Please design the lowest deck of a 70 kg robot that floats on gas. It lies on an aluminium flotation plate, 480 mm across, whose film is only 0.05 mm thick, so the deck must not bend that plate.

Datum: centre of the deck's underside, x right, y back, angles anticlockwise from x.

- Plate threads: M6 on radius 222, at -101, -90, -79, -15, 19, 30, 41, 90, 139, 150, 161 and 195°.
- Six columns, 14 mm across with M5 threads, stand on top on radius 232, 22° either side of -90, 30 and 150°.
- Two bars on top have M5 threads 184.5 mm out on the -45 and -135° diagonals, 36 mm to each side.
- Three tank seats have spigots 100 mm across and 8 mm long, on radius 126 at -90, 30 and 150°.
- A hose splitter stands at the centre, its barbs reaching 14 mm out at z = 16. Needle valves, 10 mm across, stand on radius 160 at -30, 90 and 210°.

Stay within radius 250. We need 3 a year.

Flatness decides this part. Any bow in the deck would be pulled into the flotation plate by its twelve screws, and the film is only 0.05 mm. The deck is therefore cut by laser from thicker 6061-T6 plate, faced on both sides, and ground flat to 0.02 mm underneath. Aluminium also expands with the plate below.

It is a 480 mm disc, 12 mm thick, which takes the seats' 8 mm spigots with 4 mm to spare. Their openings are 100.4 mm, so the seats drop in. A 90 mm hole surrounds the splitter, and 16 mm holes leave 3 mm round each needle valve.

The M6 screws enter from above. The ten M5 screws for columns and bars enter from below, and are countersunk because that face lies on the plate. At radius 232 their 11.2 mm heads still leave 2.4 mm to the rim.

CAD program (build123d, mm):

```python
"""Bottom deck. Faced on both sides, and ground flat to 0.02 underneath, so that its screws don't warp the flotation plate."""

import math
from collections import namedtuple
from build123d import *

BODY_R = 240
BOTTOM_T = 12
COLUMN_RING = 232
COLUMN_SPREAD = 22
TANK_RING = 126
TANK_ANGLES = (-90, 30, 150)
SEAT_D = 100
SHOULDER = 187  # the two bars are set out from the axes of the robot's arms, which stand this far to the side and to the front
SIDES = {"left": 1, "right": -1}  # the robot's own left and right: it faces -y
SPINE_BACK = -72
CLEAT = (16, 130, 20)
UP = (0, 0, 1)
DOWN = (0, 0, -1)
ON_FLOOR = (Align.CENTER, Align.CENTER, Align.MIN)
CLEARANCE = {2.5: 2.9, 3: 3.4, 4: 4.5, 5: 5.5, 6: 6.6}
BOTH = (1, -1)
Holes = namedtuple("Holes", "kind d depth places along blind sink pitch angle", defaults=(DOWN, False, 0, 0, 0))


def drilled(d, depth, places, along=DOWN, blind=False, sink=0):
    return Holes("drill", d, depth, places, along, blind, sink)


def sunk(m, depth, places, along=DOWN):
    """Clearance holes, countersunk for ISO 10642 heads."""
    return drilled(CLEARANCE[m], depth, places, along, sink=round(2.24 * m, 2))


SLOT_RUN = 4


def core_of(row):
    """Diameter and depth of the drill under a tapped hole."""
    return round((row.d - row.pitch) * 10 + 0.1) / 10, row.depth + 3 * row.pitch * row.blind


def drill(table):
    """Cuts a table of holes into the part that is being built."""
    for row in table:
        if row.kind == "slot":
            with BuildSketch(*[Plane(at) for at in row.places], mode=Mode.PRIVATE) as slots:
                SlotCenterToCenter(SLOT_RUN, row.d, rotation=row.angle)
            extrude(slots.sketch, -row.depth, mode=Mode.SUBTRACT)
            continue
        d, depth = core_of(row) if row.kind == "tap" else (row.d, row.depth)
        with Locations(*[Plane(at, z_dir=row.along) for at in row.places]):
            Cylinder(row.d / 2, row.depth, align=ON_FLOOR, mode=Mode.SUBTRACT)
            if depth > row.depth:
                Cylinder(d / 2, depth, align=ON_FLOOR, mode=Mode.SUBTRACT)
            if row.blind:
                with Locations((0, 0, depth)):
                    Cone(d / 2, 0, 0.3 * d, align=ON_FLOOR, mode=Mode.SUBTRACT)
            if row.sink:
                Cone(row.sink / 2, d / 2 - 0.1, (row.sink - d) / 2 + 0.1, align=ON_FLOOR, mode=Mode.SUBTRACT)


def polar(r, angle, about=(0, 0)):
    return about[0] + r * math.cos(math.radians(angle)), about[1] + r * math.sin(math.radians(angle))


def level(points, z):
    return [(x, y, z) for x, y in points]


def spot(frame, *point):
    """Where a point of a frame lies."""
    return tuple((frame * Pos(*point)).position)


def plan(frames, points):
    return [spot(frame, *point[:2])[:2] for frame in frames for point in points]


SHOULDERS = {side: Pos(s * SHOULDER, -SHOULDER) * Rot(Z=45 * s - 90) for side, s in SIDES.items()}
TANKS = [Rot(Z=a) * Pos(TANK_RING, 0) for a in TANK_ANGLES]
COLUMNS = [polar(COLUMN_RING, a + s * COLUMN_SPREAD) for a in TANK_ANGLES for s in BOTH]
FLOAT_SCREWS = [polar(222, a + b) for a in TANK_ANGLES for b in (-11, 0, 11)] + [polar(222, a) for a in (-15, 90, 195)]
FEED_RING = 160
FEED_ANGLES = (-30, 90, 210)
FEEDS = [polar(FEED_RING, a) for a in FEED_ANGLES]
CLEATS = [frame * Pos(SPINE_BACK - CLEAT[0] / 2, 0) for frame in SHOULDERS.values()]
CLEAT_TAPS = [(0, s * 36) for s in BOTH]
CLEAT_SCREWS = plan(CLEATS, CLEAT_TAPS)
BOTTOM_DECK_HOLES = [sunk(6, BOTTOM_T, level(FLOAT_SCREWS, BOTTOM_T)), sunk(5, BOTTOM_T, level(COLUMNS + CLEAT_SCREWS, 0), UP)]

with BuildPart() as deck:
    with BuildSketch():
        Circle(BODY_R)
        with Locations(*TANKS):
            Circle(SEAT_D / 2 + 0.2, mode=Mode.SUBTRACT)
        Circle(45, mode=Mode.SUBTRACT)  # round the gas splitter
        with Locations(*FEEDS):  # round the needle valves
            Circle(8, mode=Mode.SUBTRACT)
    extrude(amount=BOTTOM_T)
    drill(BOTTOM_DECK_HOLES)

result = deck.part
```
